- Job: stand on a microtome's deck and carry the two vertical roller guides of its cutting carriage. Sections are as thin as 0.5 µm, so stiffness and damping count.
- Datum: deck z = 0, middle of the column x = 0, feed axis y = 0.
- Deck: M6 threads at x ±36, y 62 and 86.
- Fixed rails: 120 long, 11 thick, backs on the plane y = 40, outer edges at x ±46. They have M5 threads at x ±41.5, z 75, 115 and 155, reached from behind.
- The rails must be squeezed together sideways to remove play.
- The moving carriage fills the space in front of y = 29, and up to y = 40 between x ±34.
- Load: 50 N vertically, at x = -200, on the feed axis. The carriage is held up and down by its crank pin alone, which in the cut stands as far back as x = 82.
- Height available: 230 mm.
- 300 a year, in a dry room at 10 to 40 °C.

The load is small, a couple between cut and crank pin of 50 N × 282 mm = 14 N m, but any spring in the column shows in the section. I choose cast iron for stiffness and damping, sand-cast with the rail face down.

The form is an angle plate: a 14 mm web behind the rails, a 14 mm foot at the bolts, and two side gussets that run the full depth of the foot and slope back to the web at the top. The bay between them opens to the rear. All walls draft that way, so the pattern draws without a core, and the bolts and rail screws can be reached.

Rail seats, sole and screw seats are milled. One rail bears on a shoulder at x = -46. The opposite shoulder stands at 46.5, leaving 0.5 mm, and three M4 screws through it press the second rail inward at the heights of the rail screws. Between the seats the face is milled 1 mm deeper, clear of the carriage.

The model, in CadQuery:

```python
"""Column."""

import cadquery as cq

SIDES = (-1, 1)
CLEAR = {3: 3.4, 4: 4.5, 5: 5.5, 6: 6.6}  # ISO 273 medium
DECK = 66
CRANK_R = 30
HEAD_Z = 211
COLUMN_HALF = 57
COLUMN_Y = (34, 96)
COLUMN_TOP = 245
COLUMN_WEB = 52
COLUMN_FOOT = 14
COLUMN_SCREWS = [(s * 36, y) for s in SIDES for y in (62, 86)]
RAIL_Y = (29, 40)
RAIL_X = 35
RAIL_HOLE = 6.5
RAIL_HOLES = (-40, 0, 40)
RAIL_Z = HEAD_Z - CRANK_R


def column_casting():
    """An angle plate with two gussets, standing on z = 0."""
    (y0, y1), height = COLUMN_Y, COLUMN_TOP - DECK
    profile = cq.Sketch().rect(height + 4, 2 * COLUMN_HALF).vertices().fillet(3)
    body = (
        cq.Workplane("ZX", origin=(0, y0 - 3, height / 2 - 2))
        .placeSketch(profile)
        .extrude(y1 - y0 + 3, taper=1.2)
    )
    limits = cq.Workplane("XY", origin=(0, y0, 0)).box(
        200, y1 - y0, height, centered=(True, False, False)
    )
    opening = cq.Sketch().rect(2 * COLUMN_HALF - 14, height - 4).vertices().fillet(6)
    bay = (
        cq.Workplane("XZ", origin=(0, y1, COLUMN_FOOT + height / 2))
        .placeSketch(opening)
        .extrude(y1 - COLUMN_WEB - 2, taper=1.5)
        .faces("<Y")
        .edges()
        .fillet(2)
    )
    gusset = (
        cq.Workplane("YZ")
        .polyline([(COLUMN_WEB + 6, height), (y1, COLUMN_FOOT + 10), (y1, height)])
        .close()
        .extrude(COLUMN_HALF, both=True)
    )
    return body.intersect(limits).cut(bay).cut(gusset)


heights = [RAIL_Z - DECK + z for z in RAIL_HOLES]
rail_seat = cq.Workplane("XY", origin=(-RAIL_X - 11, 0, 0)).box(
    2 * RAIL_X + 22.5, RAIL_Y[1], 300, centered=False
)
relief = cq.Workplane("XY").box(
    2 * RAIL_X, RAIL_Y[1] + 1, 300, centered=(True, False, False)
)
column = column_casting().cut(rail_seat).cut(relief)

rail_screws = [(z, s * (RAIL_X + RAIL_HOLE)) for s in SIDES for z in heights]
column = (
    column.copyWorkplane(cq.Workplane("ZX", origin=(0, COLUMN_WEB + 5, 0)))
    .pushPoints(rail_screws)
    .cboreHole(CLEAR[5], 10, 5)
)
column = (
    column.copyWorkplane(cq.Workplane("XY", origin=(0, 0, COLUMN_FOOT + 5)))
    .pushPoints(COLUMN_SCREWS)
    .cboreHole(CLEAR[6], 14, 5)
)

# preload screws
preload_screws = (
    cq.Workplane("YZ", origin=(RAIL_X + 11, 0, 0))
    .pushPoints([(RAIL_Y[1] - 3, z) for z in heights])
    .circle(4 / 2)
    .extrude(15)
)

result = column.cut(preload_screws)
```
